- The fixed core of a drone motor whose outer shell turns. Heights are from its mounting face.
- Arm below: four M3 screws on a 19 mm circle reach 5 mm up.
- Two ball bearings, 5 x 11 x 5 mm, at heights 3.5 to 8.5 and 19 to 24. The lower one takes the thrust, upward.
- Wound stator: 14 mm bore with one flat, from 11 to 25 high, to be bonded. Its coil links hang down to 8.6. Three 2.8 mm leads leave toward the craft's centre.
- Turning shell: 35.4 mm inside, lower edge at 9.5.
- Load: 40 N thrust, 0.62 N m. The coils need air and some cover from below.
- 4,000 a year.

Bearings, stator and mounting face share one axis, so this is a turned part, in 6061-T6, with the foot and windows milled afterwards.

The bore has an 11 mm seat at each end, 0.015 mm under the bearing's size for a light press. The 9.6 mm bore between them leaves the shoulder that the lower bearing pushes against. Outside, a 14 mm tube carries the stator, which stands on a 15.4 mm step at height 11. The tube is 1.5 mm thick over the bearing and 1.0 mm at the 0.5 mm flat that clocks the leads.

The foot is 6.5 mm high, with four lobes of 3.1 mm radius round the M3 threads. Above it a spoked plate, 35 mm across and 1.4 mm thick, covers the coils from below and ends 0.7 mm under their links. Its windows let air in, and a double one on the craft's side passes the leads.

The model, in build123d:

```python
"""Motor base."""

import math
from build123d import *

MOTOR_PCD = 19  # motor face: four M3 on a 19 mm circle
FOOT_H, LOBE_R, FOOT_WAIST_R = 6.5, 3.1, 8.3
GUARD_D, GUARD_T, GUARD_RIM, SPOKES, SPOKE_W = 35, 1.4, 1.5, 12, 1.6  # spoked plate under the coils
GUARD_TOP, GUARD_HUB_R, GUARD_LOBE_R = FOOT_H + GUARD_T, 10, 12.9
TUBE_D, TUBE_SHOULDER_D, TUBE_BORE, TUBE_FLAT = 14, 15.4, 9.6, 0.5  # the flat clocks the stator
BEARING_D, BEARING_W, BEARING_Z = 11, 5, (3.5, 19)  # 685 ZZ
TUBE_TOP = BEARING_Z[1] + BEARING_W
STATOR_H = 14
STATOR_Z = 11
BEARING_PRESS = 0.015
BEARING_SEAT = BEARING_D - BEARING_PRESS
LEAD_IN = 0.3


def polar(radius, angle):
    return radius * math.cos(math.radians(angle)), radius * math.sin(math.radians(angle))


MOTOR_SCREWS = [polar(MOTOR_PCD / 2, 45 + 90 * k) for k in range(4)]


def motor_foot():
    with BuildSketch() as foot:
        Circle(FOOT_WAIST_R)
        for angle in (45, 135):
            SlotCenterToCenter(MOTOR_PCD, 2 * LOBE_R, rotation=angle)
        fillet([v for v in foot.vertices() if abs(math.hypot(v.X, v.Y) - FOOT_WAIST_R) < 0.01 and min(abs(v.X), abs(v.Y)) > 0.1], 2.2)
    return foot.sketch


def guard_window(hub, pitches=1):
    """A window between two spokes, so many pitches apart, about the x axis."""
    half = 180 * pitches / SPOKES
    with BuildSketch() as window:
        Circle(GUARD_D / 2 - GUARD_RIM)
        Circle(hub, mode=Mode.SUBTRACT)
        with Locations((SPOKE_W / 2 / math.sin(math.radians(half)), 0)):
            Polygon((0, 0), polar(GUARD_D, -half), polar(GUARD_D, half), align=None, mode=Mode.INTERSECT)
        fillet(window.vertices(), 1.1)
    return window.sketch


GUARD_WINDOWS = [(GUARD_HUB_R, 1, (15, 75, 105, 255, 285, 345)), (GUARD_LOBE_R, 1, (45, 135, 225, 315)), (GUARD_HUB_R, 2, (180,))]

seat, tube, c = BEARING_SEAT / 2, TUBE_D / 2, LEAD_IN
with BuildPart() as base:
    extrude(motor_foot(), FOOT_H)
    with BuildSketch(Plane.XY.offset(FOOT_H)):
        Circle(GUARD_D / 2)
        for hub, pitches, angles in GUARD_WINDOWS:
            for angle in angles:
                add(guard_window(hub, pitches), rotation=angle, mode=Mode.SUBTRACT)
    extrude(amount=GUARD_T)
    with BuildSketch(Plane.XZ):
        Polygon((0, GUARD_TOP), (TUBE_SHOULDER_D / 2, GUARD_TOP), (TUBE_SHOULDER_D / 2, STATOR_Z), (tube, STATOR_Z), (tube, TUBE_TOP - c), (tube - c, TUBE_TOP), (0, TUBE_TOP), align=None)
    revolve(axis=Axis.Z)
    with Locations((TUBE_FLAT - tube, 0, STATOR_Z)):
        Box(TUBE_D, TUBE_D, STATOR_H, align=(Align.MAX, Align.CENTER, Align.MIN), mode=Mode.SUBTRACT)
    with BuildSketch(Plane.XZ):  # two bearing seats and the shoulder between them
        Polygon((0, 0), (seat + c, 0), (seat, c), (seat, BEARING_Z[0] + BEARING_W), (TUBE_BORE / 2, BEARING_Z[0] + BEARING_W), (TUBE_BORE / 2, BEARING_Z[1]),
                (seat, BEARING_Z[1]), (seat, TUBE_TOP - c), (seat + c, TUBE_TOP), (0, TUBE_TOP), align=None)
    revolve(axis=Axis.Z, mode=Mode.SUBTRACT)
    with Locations(*MOTOR_SCREWS):
        Hole(3 / 2)  # M3

result = base.part
```
